- The middle board of a three-board head that closes an oval cask. The same board serves in the serving top and in the floor, so 300 are needed a year.
- Measure from the head's centre, with x along the oval and the upper face at z = 0.
- The outer boards join it at y = ±55. Each joint has two 6 × 30 mm dowels at x = ±60, 9 mm below the upper face.
- At both ends it enters a groove in the cask wall, 6 mm high and 6 mm deep, whose bottom is 184.2 mm from the centre at y = 0 and curves with the oval, at a radius of 124.8 mm about x = ±59.4. The hoops press the wall inward here, and the board sets the oval's length.
- Worst load: 200 N downward at the centre of the top.
- Humidity swings from 30 to 65%. The upper face is wiped and must have no raised edge.

Two things act on this board: bending under 200 N, and end pressure from the wall. Oak with its grain along x suits both, since length hardly changes with humidity and the ends can bottom in the groove.

The board is 110 mm wide and 18 mm thick. Over the 356 mm between the groove's ledges, the stress is 200 × 356/4 ÷ (110 × 18²/6) = 3 MPa, even with no help from its neighbours.

Each end is routed to a tongue 5.8 mm thick, following the oval and 368.4 mm from tip to tip. Behind the tongue a 45° bevel on the underside returns to full thickness, and the upper face stays flat. The long edges are plain, with four dowel holes 6.1 mm across and 16 mm deep at mid-thickness.

The part in OpenSCAD (millimetres):

```openscad
// Top board, drawn upside down: its upper face lies on z = 0 and its underside at z = 18.

$fn = 96;

WIDTH = 450;
DEPTH = 350;
HEIGHT = 488;
DRAW_IN = 33;
FLAT_ANGLE = 18;
RECESS = 12;
WALL = 18;
CROZE = 6;
HEAD_T = 18;
TONGUE_T = 5.8;
TONGUE_W = 7;
HEAD_ROOM = 1.5;
MIDDLE_W = 110;
DOWEL_D = 6;
DOWEL_L = 30;
DOWEL_PITCH = 120;
GLUE_LINE = 0.1;
eps = 0.01;

// Radius of the tight arcs of a four-centre oval, and their centres' x.
function oval_arcs(length, width, angle) =
    let (
        s = sin(angle),
        c = cos(angle),
        between = (length - width) / 2 / (s + c - 1)
    )
    [length / 2 - between * s, between * s];

// How far inside the bilge the wall lies at height z, at a depth under its face.
function sag(z, depth = 0) = BOW_R - sqrt(pow(BOW_R - depth, 2) - pow(z, 2));

END = HEIGHT / 2;
BOW_R = (pow(END, 2) + pow(DRAW_IN, 2)) / (2 * DRAW_IN);
CROZE_Z = END - RECESS;
LEDGE_Z = CROZE_Z - CROZE;
CROZE_INSET = sag(LEDGE_Z, WALL) - CROZE;

head_arcs = oval_arcs(
    WIDTH - 2 * CROZE_INSET,
    DEPTH - 2 * (CROZE_INSET + HEAD_ROOM),
    FLAT_ANGLE
);
tight = head_arcs[0];
tight_x = head_arcs[1];

// Spans the head between its tight arcs; the flat arcs lie beyond the middle board.
module between_ends() {
    hull()
        for (side = [-1, 1])
            translate([side * tight_x, 0, 0])
                children();
}

module head() {
    core_r = tight - TONGUE_W;
    bevel = HEAD_T - TONGUE_T;

    between_ends() {
        cylinder(h = TONGUE_T, r = core_r, $fn = 360);
        translate([0, 0, TONGUE_T])
            cylinder(h = bevel, r1 = core_r, r2 = core_r - bevel, $fn = 360);
    }
    between_ends()
        cylinder(h = TONGUE_T, r = tight, $fn = 360);
}

module dowel_holes() {
    for (side = [1, -1], x = [-DOWEL_PITCH / 2, DOWEL_PITCH / 2])
        translate([x, side * (MIDDLE_W / 2 + eps), HEAD_T / 2])
            rotate([side * 90, 0, 0])
                cylinder(h = DOWEL_L / 2 + 1 + eps, d = DOWEL_D + GLUE_LINE);
}

difference() {
    intersection() {
        head();
        translate([-WIDTH / 2, -MIDDLE_W / 2, -eps])
            cube([WIDTH, MIDDLE_W, HEAD_T + 2 * eps]);
    }
    dowel_holes();
}
```
